Two thin rolled rings form an upright guide for falling canisters, and four of these pieces round each guide tie the rings together. Heights are from the ground and radii from the guide's axis: the upper ring has an inner radius of 136 mm, a 1 mm wall and its lower edge at 205 mm; the lower ring, 0.8 mm thick, fits round it and spans 50 to 228 mm, with an open seam that one of the pieces must close. Level bars pass outside at a radius of 143 mm, from 208 to 216 mm up. A push of 65 N at the guide's foot has to be carried across the overlap, and the need is 800 a year.

The piece bridges two rings and a seam, so it is a curved strip that lies flat on the outer one: 5052 sheet, laser cut and rolled to an inner radius of 137.8 mm.

- It runs from 58 to 228 mm, level with the lower ring's top edge, and stiffens that thin ring over most of its height.
- At 50 mm wide it covers the seam with 25 mm on each side.
- Two 3.2 mm rivet holes at 221 mm go through both rings. Two at 195 mm and four at 66 and 82 mm hold the lower ring alone. They stand in pairs either side of the middle, so each pair also ties the seam.
- The push makes 65 × 0.171 = 11 N m at the upper rivets, or about 40 N across the guide, which is little for them.
- At 1.5 mm thick it leaves 3.7 mm to the bars, enough for rivet heads.

The model, in CadQuery:

```python
"""Sleeve strap."""

import math
import cadquery as cq

SIDES = (1, -1)
SLEEVE_BORE = 272
SLEEVE_T = 1
LOWER_RING_T = 0.8
SLEEVE_STRAP_W, SLEEVE_STRAP_T, SLEEVE_STRAP_Z = 50, 1.5, (58, 228)
SEAM_RIVET_Z, HEAD_RIVET_Z, SEAM_RIVET_ANGLE, FOOT_RIVET_Z, FOOT_RIVET_ANGLE = 221, 195, 6, (66, 82), 7.5
SLEEVE_R = SLEEVE_BORE / 2
STRAP_R = SLEEVE_R + SLEEVE_T + LOWER_RING_T


def sin(degrees):
    return math.sin(math.radians(degrees))


def cos(degrees):
    return math.cos(math.radians(degrees))


def polar(r, degrees):
    return r * cos(degrees), r * sin(degrees)


def rolled(r, t, zs, half_angle, holes):
    """A sheet rolled to the inner radius r about +x, with holes (degrees, height, size)."""
    sheet = (
        cq.Workplane("XY", origin=(0, 0, zs[0]))
        .moveTo(*polar(r, -half_angle))
        .threePointArc((r, 0), polar(r, half_angle))
        .lineTo(*polar(r + t, half_angle))
        .threePointArc((r + t, 0), polar(r + t, -half_angle))
        .close()
        .extrude(zs[1] - zs[0])
    )
    for degrees, z, d in holes:
        plane = cq.Plane(origin=(*polar(r - 1, degrees), z), xDir=(0, 0, 1), normal=(*polar(1, degrees), 0))
        sheet = sheet.cut(cq.Workplane(plane).circle(d / 2).extrude(t + 2))
    return sheet


RIVET_HOLE = 3.2
SEAM_HOLES = [(s * SEAM_RIVET_ANGLE, SEAM_RIVET_Z, RIVET_HOLE) for s in SIDES]
HEAD_HOLES = [(s * SEAM_RIVET_ANGLE, HEAD_RIVET_Z, RIVET_HOLE) for s in SIDES]
FOOT_HOLES = [(s * FOOT_RIVET_ANGLE, z, RIVET_HOLE) for s in SIDES for z in FOOT_RIVET_Z]


def half_arc(width, r):
    return math.degrees(width / 2 / r)


result = rolled(
    STRAP_R,
    SLEEVE_STRAP_T,
    SLEEVE_STRAP_Z,
    half_arc(SLEEVE_STRAP_W, STRAP_R),
    SEAM_HOLES + HEAD_HOLES + FOOT_HOLES,
)
```
